Eight wide-angle cameras look out of the sloping edges of a driverless carrier, where branches and stones strike. Each needs a housing that holds and guards it.

The camera is a cylinder of 36, sealed in itself and glued in. Its front shoulder stands 20 above the outer skin, which is the datum, and its lens, 26 across at the foot, rises 4.5 more. It must see at least 110°. The skin is 6 mm thick, with a 38 hole for the camera's body and two 5.5 holes on a 66 circle for M5 x 14 screws from inside. A circle of 120 on the skin is free. That makes 960 a year.

Everything here is round about the lens, so I turn the pod from 6061-T6 bar and only tap two holes from below.

Outside it is a cone, 96 at the foot and 62 at the top, 28 high, so that a branch slides off. The top stands 3.5 above the lens, which keeps large stones, and a straight branch that lies across the mouth, off the glass. It does not keep off small ones: through a mouth of 48, a round stone of less than about 170 across, (24² + 3.5²) / 3.5 = 168, still touches the lens, so the lens itself must bear their knocks.

The bore is 36.1, which leaves a film for the glue. At 20 above the skin it narrows to 30. The camera goes in from behind until its shoulder stops there, which sets its height, and the 26 mm lens still passes. Against a push from outside the glue holds it. Above a land of 3 mm the mouth flares from 30 to 48 over 5 mm, about 61° to each side, so the rim stays out of a 110° picture.

The M5 holes are 12 deep. The screws reach 8 mm into them, and about 9 mm of metal remains above, so no water gets in.

The model, in CadQuery:

```python
"""Camera pod."""

import cadquery as cq

CAMERA_CONE = (96, 62, 28)
CAMERA_D = 36
CAMERA_PCD = 66

foot, top, height = CAMERA_CONE
bore = CAMERA_D / 2 + 0.05

cone = (
    cq.Workplane("XZ")
    .polyline([
        (bore, 0.5), (bore + 0.5, 0),
        (foot / 2, 0), (foot / 2, 2),
        (top / 2, height), (CAMERA_D / 2 + 6, height),
        (CAMERA_D / 2 - 3, height - 5), (CAMERA_D / 2 - 3, height - 8),
        (bore, height - 8),
    ])
    .close()
    .revolve(360, (0, 0), (0, 1))
)

holes = (
    cq.Workplane("XY")
    .polarArray(CAMERA_PCD / 2, 90, 360, 2)
    .circle(2.5)
    .extrude(12)
)

result = cone.cut(holes)
```
